A breaker's position indicator is moved by a link between two 5 mm pins, one on a drive arm and one on the indicator flag's tail, 124.2 mm apart; both travel about 15 mm, and the snap of opening puts up to 50 N through the link either way. It runs in a gap of 3.4 mm between the arm's face and the flag's face, which lie in parallel planes. The flag shows its colour 82 mm from its pivot against a tail of 45 mm, and may be off by 2 mm in its window; 1,500 links are needed a year.

The two faces leave 3.4 mm, so a flat strip 3 mm thick runs between them with 0.2 mm on each side and needs no crank or spacer.

It is 12 mm wide with round ends. Beside each hole 6.8 × 3 mm of steel remains, which 50 N loads to 2.5 MPa. Pushed, a strip of this section and length would buckle only at about 3.5 kN. Narrower would do, but the ends need some steel round the holes.

The holes are 5.2 mm, as the laser leaves them. Play of about a quarter of a millimetre at each pin moves the flag's face by 82/45 as much, roughly 0.9 mm for both, inside the 2 mm allowed. That saves reaming.

S235 is enough. The link is tumbled, so that no burr scrapes the flag, and zinc-plated.

CAD program (OpenSCAD, mm):

```openscad
// Flag link.

$fn = 96;

function polar(centre, radius, angle) = centre + radius * [cos(angle), sin(angle)];

PLAY = 0.2;
POLE_ANGLE = 223;
DRIVE_ANGLE = POLE_ANGLE - 60;
GUIDE = [122, 306];
FLAG = [52, 430];
FLAG_WEB = 3;
FLAG_TAIL = 45;
FLAG_TAIL_ANGLE = 10;
FLAG_ARM = 26;
FLAG_PIN = polar(FLAG, FLAG_TAIL, FLAG_TAIL_ANGLE);
FLAG_ARM_PIN = polar(GUIDE, FLAG_ARM, DRIVE_ANGLE);
FLAG_PIN_D = 5;

length = norm(FLAG_PIN - FLAG_ARM_PIN);
eye = 6;
pin = FLAG_PIN_D + PLAY;
t = FLAG_WEB;

module at_eyes() {
    for (x = [0, length])
        translate([x, 0])
            children();
}

linear_extrude(height = t)
    difference() {
        hull()
            at_eyes() circle(r = eye);
        at_eyes() circle(d = pin);
    }
```
